- Job: the top of a lifting beam that enters a pallet's tunnel and bears the pallet.
- Datum: middle of the bearing face; y runs along the beam.
- Tunnel walls lie 97 mm to one side and 130 mm to the other. Docking can be 15 mm out.
- It rests on four steel pads, 70 mm wide and 104 mm long, at y = -429, -50, 261 and 430. The pads at -429 and 261 each have four M6 threads, 48 x 82 mm apart.
- A sheet shroud 130 mm wide hangs below, held at four M4 points, 98 x 308 mm apart. Its top edge should be hidden.
- Plastic noses join on at y = ±512. Each is held by two M5 x 12 studs welded under the cap, at x = ±22 and 13 mm in from the cap's end.
- Load: 7.3 kN when the pallet is off centre; a quarter of it may fall midway between pads.
- Nothing may stand above the face. 200 a year.

The longest free span between pads is 275 mm. A quarter of the load there gives 1.8 kN x 275 / 4 = 124 Nm. A flat 5 mm strip would see 190 MPa, close to the yield of S235. Folding both edges down 45 mm brings it to about 23 MPa, so the cap is a channel: 5 mm plate, laser cut and bent twice.

The width is 156 mm. That leaves 19 mm to the nearer tunnel wall, a little more than the docking error. The folded sides overlap the shroud with 8 mm between them and hide its top edge.

The length is 1024 mm, from nose to nose. The model leaves out the four studs for the noses; they must be welded to the underside, at y = ±499, before the noses go on. All twelve screws are countersunk. An M6 head needs 3.7 mm of depth, which 5 mm plate holds with 1.3 mm left under it; 3 mm plate could not. The bends have a 10 mm outside radius, so pallet boards slide over the edges without catching.

The model, in CadQuery:

```python
"""Beam cap."""

import cadquery as cq

CAP_W, CAP_H, CAP_T, CAP_Y = 156, 45, 5, 512
POST_Y = (-429, 261)
CAP_SCREWS, SHROUD_SCREWS = (48, 82), (98, 308)
CLEAR = {3: 3.4, 4: 4.5, 5: 5.5, 6: 6.6, 8: 9, 10: 11}


def grid(dx, dy, at=(0, 0)):
    """The four corners of a hole pattern."""
    return [(at[0] + i * dx / 2, at[1] + j * dy / 2) for j in (-1, 1) for i in (-1, 1)]


CAP_HOLES = [p for y in POST_Y for p in grid(*CAP_SCREWS, (0, y))]

inside = (
    cq.Workplane("XY", origin=(0, 0, -CAP_H))
    .box(CAP_W - 2 * CAP_T, 2 * CAP_Y, CAP_H - CAP_T, centered=(True, True, False))
    .edges("|Y and >Z")
    .fillet(CAP_T)
)
cap = (
    cq.Workplane("XY", origin=(0, 0, -CAP_H))
    .box(CAP_W, 2 * CAP_Y, CAP_H, centered=(True, True, False))
    .edges("|Y and >Z")
    .fillet(2 * CAP_T)
    .cut(inside)
)

# Countersinks for ISO 10642 heads
for holes, m in ((CAP_HOLES, 6), (grid(*SHROUD_SCREWS), 4)):
    cap = cap.copyWorkplane(cq.Workplane("XY")).pushPoints(holes).cskHole(CLEAR[m], 2 * 1.12 * m, 90)

result = cap
```
